A toy quadcopter carries a dummy radar disc, and this piece holds it up. Take the floor of the canopy's socket as z = 0. The socket fits a foot 22.6 mm long and 6.7 mm wide, with corners of 1 mm radius, and its walls rise about 12 mm at the front and 5.5 mm at the rear. The disc has a socket 4 mm deep for a head 14 × 6.2 mm with the same corners. Its floor is at z = 27.5, and its middle lies 3.2 mm further back than the foot's.

A post on the disc, up to 3.9 mm thick, runs down to the canopy 2.9 mm behind the foot's middle. A screw pulls on it, so your part is squeezed between disc and canopy. Children will knock the disc: allow 5 N sideways at z = 35.5. It shows from all sides and should weigh next to nothing. The mould opens straight, without slides. 100,000 a year.

The post needs a clear way through and the screw only squeezes, so a hollow sleeve does the job. I mould it in PP, 0.8 mm thick and open at both ends, so a plain core can form the inside. At the top the inside is 4.6 mm wide, which clears the 3.9 mm post.

The sleeve tapers from the long foot to the short head, and its front edge leans back to bring the head under the disc. The sideways knock bends it most inside the canopy's socket, 4.5 mm above its floor: 5 N × 31 mm = 155 N mm. The section there has a modulus of about 98 mm³ across its width, which gives 1.6 MPa, little for PP. The foot continues as a 4.5 mm tenon with half a degree of taper, so the socket's walls take the knock and not the screw alone. A strip 3.8 mm wide stands 0.3 mm proud down the front. The gate sits at the rear of the tenon's top edge. Its stub must be cut flush, because the socket's wall is only 0.07 mm away there.

The part in CadQuery (millimetres):

```python
"""Stalk. Heights count from the ground under the craft: the floor of the canopy's socket, the brief's z = 0, is at z = 105.5 here. The front points to -y."""

import math

import cadquery as cq

SKIN = 0.8
STALK_Z = 110
STALK_TOP = 133
COLLAR_Z = 129
STALK = [(STALK_Z, 27.8, 50.4, 6.7), (118, 30.4, 50, 6.52), (126, 34.5, 49.5, 6.35), (COLLAR_Z, 35.1, 49.4, 6.29), (STALK_TOP, 35.3, 49.3, 6.2)]  # z, front y, rear y, width
STALK_BAND = (3.8, 0.3)
STALK_FOOT = 105.5


def blended(rows, count):
    """Rows at even steps of their first column, on curves that pass through the given ones and never overshoot them."""
    rates = [[(v - u) / (b[0] - a[0]) for u, v in zip(a, b)] for a, b in zip(rows, rows[1:])]
    slopes = [rates[0], *([2 * p * q / (p + q) if p * q > 0 else 0 for p, q in zip(a, b)] for a, b in zip(rates, rates[1:])), rates[-1]]
    out = []
    for i in range(count):
        s = rows[0][0] + (rows[-1][0] - rows[0][0]) * i / (count - 1)
        k = max(j for j in range(len(rows) - 1) if j == 0 or rows[j][0] <= s)
        h = rows[k + 1][0] - rows[k][0]
        t = (s - rows[k][0]) / h
        out.append([(1 + 2 * t) * (1 - t) ** 2 * a + t * (1 - t) ** 2 * h * p + t * t * (3 - 2 * t) * b + t * t * (t - 1) * h * q
                    for a, b, p, q in zip(rows[k], rows[k + 1], slopes[k], slopes[k + 1])])
    return out


def stalk_section(row, inset):
    """All but a strip down the front is set back."""
    z, front, rear, width = row
    x = width / 2 - inset
    y0 = front + STALK_BAND[1] + inset
    y1 = rear - inset
    r = max(1 - inset, 0.3)
    outline = (
        cq.Workplane("XY", origin=(0, 0, z))
        .moveTo(x, y0 + r)
        .lineTo(x, y1 - r)
        .tangentArcPoint((x - r, y1), relative=False)
        .lineTo(-x + r, y1)
        .tangentArcPoint((-x, y1 - r), relative=False)
        .lineTo(-x, y0 + r)
        .tangentArcPoint((-x + r, y0), relative=False)
    )
    if not inset:
        b = STALK_BAND[0] / 2
        outline = outline.lineTo(-b, y0).lineTo(-b, front).lineTo(b, front).lineTo(b, y0)
    return outline.lineTo(x - r, y0).tangentArcPoint((x, y0 + r), relative=False).close().val()


def stalk_body(inset):
    body = cq.Solid.makeLoft([stalk_section(row, inset) for row in blended(STALK, 10)])
    # the tenon, which takes a knock on the disc to the socket's walls
    draft = (STALK_Z - STALK_FOOT) * math.tan(math.radians(0.5))
    top = stalk_section(STALK[0], inset)
    foot = top.offset2D(draft if inset else -draft, "intersection")[0].translate(cq.Vector(0, 0, STALK_FOOT - STALK_Z))
    tenon = cq.Solid.makeLoft([top, foot], True)
    return cq.Workplane(obj=body).union(cq.Workplane(obj=tenon))


result = stalk_body(0).cut(stalk_body(SKIN))
```
